A drone lands on a foam pad that is changed when worn. Two fixing points inside the belly hold the pad's shoe; this part is one of them.
- It stands between the belly skin's inner face and the underside of a 3 mm plywood floor, 14.5 mm above.
- The floor has a 6.2 mm hole on the same axis.
- An M4 x 8 screw comes up through shoe and skin and reaches 6.3 mm past the skin's inner face. Its thread must outlast many pad changes.
- Pad and shoe weigh under 0.1 kg; at 35 g that pulls each point with 17 N, besides the screw's own clamping.
- 400 a year.

Pad changes would soon strip a thread cut in plastic, so the post takes a brass M4 insert, 6 mm long, melted into a 5 mm hole. The hole is 9 mm deep, which leaves room beyond the screw's tip.

The load is small, and at 400 a year a mould wouldn't pay. The post is sintered from PA12.

Its body is 11 mm across, which leaves 3 mm of nylon round the insert and a broad foot for the glue. It is 14.45 mm high, so it fills the gap and stops the screw from drawing the thin skin inward. A 6 mm spigot, 2.8 mm long, enters the floor's hole and centres the post over the screw while the glue sets. It ends just below the floor's top face.

The model, in build123d:

```python
"""Pad post. Takes an insert for the pad's shoe; own z = 0 lies on the belly."""

from build123d import *

BOND = 0.1
SKIN = 0.45
UPPER, LOWER = 1, -1
NOSE_Y = 824
FUSELAGE = [(0, 45, 45, 45, 2, 2), (60, 46.5, 46, 48, 2, 2), (135, 54, 49, 64, 2.05, 2.1), (214, 68, 53, 88, 2.1, 2.2),
            (287, 82, 56, 103, 2.15, 2.7), (380, 90, 59, 106, 2.2, 2.9), (470, 92, 60, 106, 2.2, 3), (560, 88, 59, 106, 2.3, 3),
            (650, 81, 57, 104, 2.4, 3), (740, 71, 53, 91, 2.4, 2.5), (NOSE_Y, 61, 47, 72, 2, 2)]
PLY = 3
FLOOR_Z = -88
PAD_Y = 468
POST_D = 11
POST_SPIGOT = 6


def row_at(y):
    """The fuselage's row at y, on curves that pass through the given rows and never overshoot them."""
    rates = [[(v - u) / (b[0] - a[0]) for u, v in zip(a, b)] for a, b in zip(FUSELAGE, FUSELAGE[1:])]
    slopes = [rates[0], *([2 * p * q / (p + q) if p * q > 0 else 0 for p, q in zip(a, b)] for a, b in zip(rates, rates[1:])), rates[-1]]
    k = max([0] + [i for i, row in enumerate(FUSELAGE[:-1]) if row[0] <= y])
    h = FUSELAGE[k + 1][0] - FUSELAGE[k][0]
    t = (y - FUSELAGE[k][0]) / h
    return [(1 + 2 * t) * (1 - t) ** 2 * a + t * (1 - t) ** 2 * h * p + t * t * (3 - 2 * t) * b + t * t * (t - 1) * h * q
            for a, b, p, q in zip(FUSELAGE[k], FUSELAGE[k + 1], slopes[k], slopes[k + 1])]


def hull_z(x, y, side):
    _, half, high, deep, n_up, n_down = row_at(y)
    size, n = (high, n_up) if side == UPPER else (deep, n_down)
    return side * size * (1 - (abs(x) / half) ** n) ** (1 / n)


BELLY_Z = hull_z(0, PAD_Y, LOWER)
POST_FOOT = BELLY_Z + SKIN + BOND


def revolved(profile):
    """A ring or disc about z from its section, as (radius, z) corners."""
    with BuildPart() as part:
        with BuildSketch(Plane.XZ):
            with BuildLine():
                Polyline(*profile, close=True)
            make_face()
        revolve(axis=Axis.Z)
    return part.part


high = FLOOR_Z - PLY - POST_FOOT

result = revolved([(2.5, 0), (POST_D / 2, 0), (POST_D / 2, high), (POST_SPIGOT / 2, high), (POST_SPIGOT / 2, high + PLY - 0.2), (0, high + PLY - 0.2), (0, 9), (2.5, 9)])
```
